Design the neutral terminal of a plug-in surge module. It takes surge current from a fuse to a socket clip, and milliamps from the lamp board.

Datum, in mm: Y 0 at the back wall's outer face, positive outward; X 0 at the housing's joint plane; Z 0 at mid-height.

- Wall, 2 thick: slot 6.6 × 1.41 (Z × X) at Z 13.
- Clip: 8 wide, for 1.21 thick blades, grips at Y 10.8. Blades end by Y 14.2, where the shutter limits them.
- Fuse cap: Y -9.5 to -3.2, touching plane X -0.6 at Z 11.5.
- Lamp board: Y -45.8 to -44.2, hole 2.2 at Z 14.8.
- Paired ribs, 1.31 apart: Y -39.4, -30, -6.9, above Z 15.

Keep 3.2 from two parts in the same plane: the leaf carrier (Y -35 to -16, Z 6 to 14.6) and the lamp terminal (above Z 23.6; above Z 21 from Y -4.5).

15,000 A²s; 17 N plugging force; 60 °C; 60,000 yearly.

Slot, ribs and board hole all lie in one plane, and the fuse cap touches that plane's face. A flat blank therefore reaches everything without a bend. It is stamped from 1.21 mm brass, the thickness that the clip takes, and tinned.

The surge goes the short way. A plate at least 8 mm high covers the cap's full length and runs into the blade through a 6.4 mm neck, 7.7 mm² in section. The neck's shoulders hold the blade in the wall against plugging. The blade is 14 mm long, 3.2 mm past the grip line.

Only lamp current goes forward, so a lane 2.4 mm wide is enough. At Z 17.9 to 20.3 it clears both the leaf carrier and the lamp terminal by 3.3 mm. It turns down to the board on the front ribs, 3.6 mm ahead of the carrier. Near the blade its upper edge slopes down to Z 17, because the lamp terminal comes down to Z 21 there. The 1.6 mm tail stands 1 mm out of the board.

CAD program (CadQuery, mm):

```python
"""Neutral terminal. Y counts from the housing's front face: the brief's Y 0, the back wall's outer face, is at Y 52 here."""

import cadquery as cq

MOD_L = 52
WALL = 2
BRASS = 1.21
NEUTRAL = 13  # z
BLADE_W, BLADE_L, NECK, STRIP_Y, STRIP_GAP, LANE_W = 8, 14, 0.8, 11, 3.3, 2.4
TAIL_W = 1.6
NEUTRAL_TAIL = 14.8
SENSE_TAIL = 25.2
LAMP_BOARD_Y = 6.2
CARTRIDGE_L = 31.8
CARTRIDGE_CAP = 6.3
CARTRIDGE_Y = 17


def span(size, middle=0):
    return middle - size / 2, middle + size / 2


BLADE_ROOT, TAIL_TIP = MOD_L - WALL - 0.1, LAMP_BOARD_Y - 1


def blade(z, length=BLADE_L):
    """Outline (y, z) of a plug blade, necked where the shell's back wall holds it."""
    outside, half = MOD_L + 0.1, BLADE_W / 2
    edge = [(BLADE_ROOT, half), (BLADE_ROOT, half - NECK), (outside, half - NECK), (outside, half), (MOD_L + length, half)]
    return [(y, z - v) for y, v in edge] + [(y, z + v) for y, v in edge[::-1]]


SENSE_LANE = span(LANE_W, SENSE_TAIL + (TAIL_W - LANE_W) / 2)
NEUTRAL_LANE = [z - LANE_W - STRIP_GAP for z in SENSE_LANE]


def neutral_outline():
    (low, high), tail, cap = NEUTRAL_LANE, span(TAIL_W, NEUTRAL_TAIL), CARTRIDGE_Y + CARTRIDGE_L - CARTRIDGE_CAP
    return [(TAIL_TIP, tail[0]), (STRIP_Y + LANE_W, tail[0]), (STRIP_Y + LANE_W, low), (cap, low),
            (cap, NEUTRAL - BLADE_W / 2), *blade(NEUTRAL), (cap + 4, NEUTRAL + BLADE_W / 2), (cap + 1.5, high),
            (STRIP_Y, high), (STRIP_Y, tail[1]), (TAIL_TIP, tail[1])]


result = (
    cq.Workplane("YZ")
    .workplane(offset=-BRASS / 2)
    .polyline(neutral_outline())
    .close()
    .extrude(BRASS)
    # corners of the flat outline, between the tail's tip and the blade's root
    .edges("|X")
    .filter(lambda e: TAIL_TIP + 1 < e.Center().y < BLADE_ROOT - 1)
    .fillet(1)
    # tip of the blade
    .faces(">Y")
    .edges("|X")
    .fillet(1.5)
)
```
